- The surface on which 234 steel blanks stand in a robot cell. Each weighs 0.123 kg and is 50 mm high.
- Datum: the tray's centre. The blanks stand in 13 columns along x and 18 rows along y, at 48 mm pitch. A pocket sheet of about 5 kg lies on top and keeps them apart; its holes are 26 mm across.
- Below are two steel bars, 40 mm wide, along x at y = ±336 mm. Each has M4 threads at x = ±264 mm.
- The gripper takes the top 20 mm of a blank, so up to 5 mm of sag does no harm.
- Wet blanks, coolant mist.
- 120 a year.

The floor only has to be flat, stiff enough and proof against coolant. I choose 5052-H32 sheet, 4.76 mm thick, laser cut and powder coated.

It measures 624 × 864 mm, one pitch for each blank, which leaves 11 mm beyond the outermost pockets.

Blanks, pocket sheet and floor together weigh about 41 kg, or 0.75 kPa. Over the 632 mm between the bars, the floor alone would sag about 2.5 mm, half of what the gripper allows.

Four 4.5 mm holes match the bars' threads. At ±264 and ±336 mm they fall between columns and between rows, so no screw head takes a pocket's place. The edges are broken on the mill, as people reach over them, and the corners have a 10 mm radius.

CAD program (CadQuery, mm):

```python
"""Tray floor."""

import cadquery as cq

CLEAR = {3: 3.4, 4: 4.5, 5: 5.5, 6: 6.6, 8: 9, 10: 11, 12: 13.5}  # ISO 273
TRAY_COLUMNS = 13
TRAY_ROWS = 18
TRAY_PITCH = 48
TRAY_FLOOR_T = 4.76
TRAY_BARS = 7 * TRAY_PITCH
TRAY_SCREWS = 5.5 * TRAY_PITCH

TRAY = (TRAY_COLUMNS * TRAY_PITCH, TRAY_ROWS * TRAY_PITCH)
TRAY_FIXINGS = [(x, y) for x in (-TRAY_SCREWS, TRAY_SCREWS) for y in (-TRAY_BARS, TRAY_BARS)]

floor = (
    cq.Workplane("XY")
    .box(*TRAY, TRAY_FLOOR_T, centered=(True, True, False))
    .edges("|Z")
    .fillet(10)
    .faces(">Z")
    .workplane(origin=(0, 0, TRAY_FLOOR_T))
    .pushPoints(TRAY_FIXINGS)
    .hole(CLEAR[4])
)

result = floor
```
